- The fixed nut in which a mower's cutting motor is screwed up and down; it also floats upward over bumps.
- Datum: disc axis, z = 0 on two rests at y = ±50.3, 8 mm across.
- Motor cup inside: four-start thread, lead 40 mm, root radius 38.5, crest radius 41.
- Two swinging links hold it by 4 mm pins along y, at x = 0, z = 11 and 47. Their eyes begin at y = ±53.3.
- A ceiling at z = 65 must stop it after 10 mm of float.
- At the top setting a shield rises to z = -20.
- Detent leaf, 50 × 8 × 0.7 mm, crosses at x = -45, z = 2 to 10, and presses inward on the cup with 19 N.
- Motor leads cross the rear edge at z = 51.
- A floor with a 91.4 mm hole surrounds it from z = -5 to -1. Above that floor lies a round recess, 114.5 mm across at z = 0, which ends at z = 4.
- About 1 kg hangs on it. Wet clippings.
- 100,000 a year.

The cup must turn by hand after months of wet grass, so the nut is acetal, which slides without grease and takes up little water.

A full internal thread would need an unscrewing core. Four lugs, each 24° long, do the same work. The mould parts through their middle at z = 0, and its halves pull straight off them. The lugs leave about 0.3 mm to the cup's thread on each flank, so some grit can pass.

The drum is a tube of 41.3 mm inner radius with a 3.2 mm wall at the lugs, 1.2 mm clear of the surrounding hole. Its top at z = 55 meets the ceiling after exactly 10 mm. The rear is cut away above z = 10, which lets the leads cross.

On each side two 10 mm bosses reach to y = 53. Their 3.92 mm holes grip the pins over 10 mm. A foot below them stands on the rest. The bosses and their holes lie across the mould's pull, so it needs a slide on each side. Ledges, lips and two screw bosses hold the leaf spring, whose vee reaches the cup through a slot.

The part in CadQuery (millimetres):

```python
"""Height drum."""

import math
import cadquery as cq

FLOAT = 10
ROOT_R = 38.5
CREST_R = 41
LEAD = 40
STARTS = 4
DRUM_Z, DRUM_TOP, DRUM_R, DRUM_WALL, LUG_ANGLE, LUG_SPAN = (70, 90, 100), 145, 41.3, 3.2, 63, 24
LEAF_X = 45
LEAF_L = 50
LEAF_W = 8
LEAF_T = 0.7
LEAF_SCREWS = [(-LEAF_X - LEAF_T - 3.1, s * (LEAF_L / 2 - 3)) for s in (-1, 1)]
LINK_Z = (106, 142)
LINK_EYE_Y = (53.3, 61.3)
LINK_PLAY = 0.3
LINK_PIN_D = 4
DECK_PIN = (43, 18)
SIDE = "XZ"
PILOT = {2.2: 1.8, 2.9: 2.35, 3.5: 2.85, 4.2: 3.4}  # mouths of the cored holes for thread-forming screws
PRESS = 0.08
ROOT = 1


def rect(x0, x1, y0, y1, inset=0):
    x0, x1, y0, y1 = x0 + inset, x1 - inset, y0 + inset, y1 - inset
    return [(x0, y0), (x1, y0), (x1, y1), (x0, y1)]


def prism(corners, start, end, draft=0, plane="XY"):
    """The outline extruded from start to end along the plane's normal, narrowing by the draft."""
    return cq.Workplane(plane).workplane(offset=start).polyline(corners).close().extrude(end - start, taper=draft)


def side_block(x0, x1, z0, z1, start, end, draft):
    """A block lofted sideways from start to end, narrowing by the draft."""
    inset = abs(end - start) * math.tan(math.radians(draft))
    return (
        cq.Workplane(SIDE)
        .workplane(offset=start)
        .polyline(rect(x0, x1, z0, z1))
        .close()
        .workplane(offset=end - start)
        .polyline(rect(x0, x1, z0, z1, inset))
        .close()
        .loft()
    )


def post(x, y, start, end, d, draft, plane="XY"):
    """A round boss or hole, d across at its start, narrowing by the draft."""
    base, length = cq.Plane.named(plane), abs(end - start)
    return cq.Solid.makeCone(
        d / 2,
        d / 2 - length * math.tan(math.radians(draft)),
        length,
        base.toWorldCoords((x, y, start)),
        base.zDir * math.copysign(1, end - start),
    )


def helical(section, start, z, turn):
    """A section of corners (r, z) swept along the height thread from the angle start at the height z."""
    path = cq.Wire.makeHelix(LEAD, LEAD * turn / 360, CREST_R)
    lug = cq.Workplane(SIDE).polyline(section).close().sweep(path, isFrenet=True)
    return lug.rotate((0, 0, 0), (0, 0, 1), start).translate((0, 0, z))


def make_height_drum():
    """The nut of the height thread; it hangs on the two links, stands on the two rests by its feet, and carries the detent spring.

    The origin is on the ground under the disc, so the brief's z = 0 is z = 90 here.
    """
    low, mid, top = DRUM_Z
    outer, face, pins = DRUM_R + DRUM_WALL, LINK_EYE_Y[0] - LINK_PLAY, [z - FLOAT / 2 for z in LINK_Z]
    section = [(ROOT_R + 0.4, -2.7), (DRUM_R + 0.5, -4.1), (DRUM_R + 0.5, 4.1), (ROOT_R + 0.4, 2.7)]

    drum = (
        cq.Workplane(SIDE)
        .polyline([(DRUM_R + 0.2, low), (outer - 0.2, low), (outer, mid), (outer - 0.5, DRUM_TOP), (DRUM_R + 0.5, DRUM_TOP), (DRUM_R, mid)])
        .close()
        .revolve(360, (0, 0, 0), (0, 1, 0))
    )
    drum = drum.cut(prism([(-60, top), (-30, top), (-14, DRUM_TOP + 1), (-60, DRUM_TOP + 1)], -60, 60, plane=SIDE))

    lug = helical(section, LUG_ANGLE - LUG_SPAN / 2, mid - LEAD * LUG_SPAN / 720, LUG_SPAN)
    for k in range(STARTS):
        drum = drum.union(lug.rotate((0, 0, 0), (0, 0, 1), 360 * k / STARTS))

    for s in (-1, 1):
        root = s * (DRUM_R + 1)
        for z in pins:
            drum = drum.union(post(0, z, root, s * face, 10, 1, SIDE))
        drum = drum.union(side_block(-1.5, 1.5, mid + 1, pins[1], root, s * (face - 0.5), 1))
        foot = side_block(-5, 5, mid - 1, mid + 3, root, s * face, 1)
        drum = drum.union(foot.intersect(prism(rect(-6, 6, -60, 60), mid, top)))

    # the roots of the bosses, ribs and feet on the drum's outside
    roots = cq.selectors.BoxSelector((-6, 43, mid - 5), (6, outer + 0.1, DRUM_TOP - 1)) + cq.selectors.BoxSelector(
        (-6, -outer - 0.1, mid - 5), (6, -43, DRUM_TOP - 1)
    )
    drum = drum.edges(roots).fillet(ROOT)

    # each end of the spring lies on a ledge, between a screw boss and a lip
    for x, y in LEAF_SCREWS:
        s, end = math.copysign(1, y), LEAF_L / 2 + 0.3
        ledge = [(x, end - 7), (x, end + 2.2), (2.4 - LEAF_X, end + 2.2), (2.4 - LEAF_X, end - 7)]
        wall = [
            (x - 1, end - 1.8),
            (x - 1, end + 2.2),
            (-33, end + 2.2),
            (-34.5, end),
            (2.4 - LEAF_X, end),
            (2.4 - LEAF_X, end - 2.3),
            (0.8 - LEAF_X, end - 2.3),
            (0.8 - LEAF_X, end),
            (-LEAF_X - 0.8, end),
            (-LEAF_X - 0.8, end - 1.8),
        ]
        drum = (
            drum.union(prism([(u, s * v) for u, v in ledge], mid, top - LEAF_W, 1))
            .union(prism([(u, s * v) for u, v in wall], mid, top, 0.6))
            .union(post(x, y, mid, top, 6.2, 0.6))
        )

    drum = drum.cut(prism(rect(-LEAF_X - 2, -38, -8, 8), top + 1, top - LEAF_W, 1))
    for s in (-1, 1):
        pin_holes = (
            cq.Workplane(SIDE)
            .workplane(offset=s * DECK_PIN[0])
            .pushPoints([(0, z) for z in pins])
            .circle((LINK_PIN_D - PRESS) / 2)
            .extrude(s * (face + 1 - DECK_PIN[0]))
        )
        drum = drum.cut(pin_holes)
    for x, y in LEAF_SCREWS:
        drum = drum.cut(post(x, y, top + 1, mid - 1, PILOT[2.9], 0.6))
    return drum


result = make_height_drum()
```
